We need the arm of a small wooden toy robot, ending in an open claw. The claw is for looks and lifts nothing.
- It is carried on a flat key, 2.5 × 4.5 mm in section, that stands 3.2 mm out of the toothed disc behind the arm. The arm is glued to it and must turn with it.
- The toothed disc is 11.2 mm across.
- The shoulder axis is 47.5 mm above the floor, and the right arm may hang straight down; the left one meets the winding knob, 28 mm below the axis.
- A child turns it by the claw, against a detent of about 10 N mm.
- The same piece must do for left and right.
- No sharp points; the toy is used indoors by children of eight and up.
- The yearly need is 100,000.

Turning the arm takes only 10 / 30.5 = 0.33 N at the claw, so looks and handling set the sizes. It is laser-cut from 2.5 mm plywood, which suits a wooden toy and leaves 0.7 mm of the key showing for glue.

The slot is 2.42 × 4.42 mm, 0.08 mm tight on the key, in a round shoulder 9 mm across. That leaves about 2 mm of wood at the slot's corners and lets the toothed disc show round it.

A bar 5 mm wide runs out through an 8 mm elbow disc to the claw, centred 30.5 mm from the axis. The claw is an 11 mm disc with a 5.8 mm hole and a 5 mm opening, so each jaw is 2.6 mm wide at its sides. The tips reach 35.4 mm and hang 12 mm above the floor. They are plain corners of about 63°, 2.5 mm thick, and have yet to pass a test for sharp points. The outline is symmetrical and serves both sides.

CAD program (OpenSCAD, mm):

```openscad
// Arm.

$fn = 96;

PLY = 2.5;
GRIP = 0.08;  // slots are cut this much smaller than their tabs
EYE_TAB = 4.5;
ARM_W = 5;
SHOULDER_D = 9;
ELBOW_D = 8;
ELBOW_AT = 12;
CLAW_AT = 30.5;
CLAW_D = 11;
CLAW_BORE = 5.8;
CLAW_GAP = 5;

// The slot that grips a tab of these sizes.
module slot(width, height) {
    square([width - GRIP, height - GRIP], center = true);
}

module arm() {
    linear_extrude(height = PLY, center = true)
        difference() {
            union() {
                circle(d = SHOULDER_D);
                translate([-ARM_W / 2, 0]) square([ARM_W, CLAW_AT]);
                translate([0, ELBOW_AT]) circle(d = ELBOW_D);
                translate([0, CLAW_AT]) circle(d = CLAW_D);
            }
            translate([0, CLAW_AT]) {
                circle(d = CLAW_BORE);
                translate([-CLAW_GAP / 2, 0]) square([CLAW_GAP, CLAW_D]);
            }
            slot(PLY, EYE_TAB);
        }
}

arm();
```
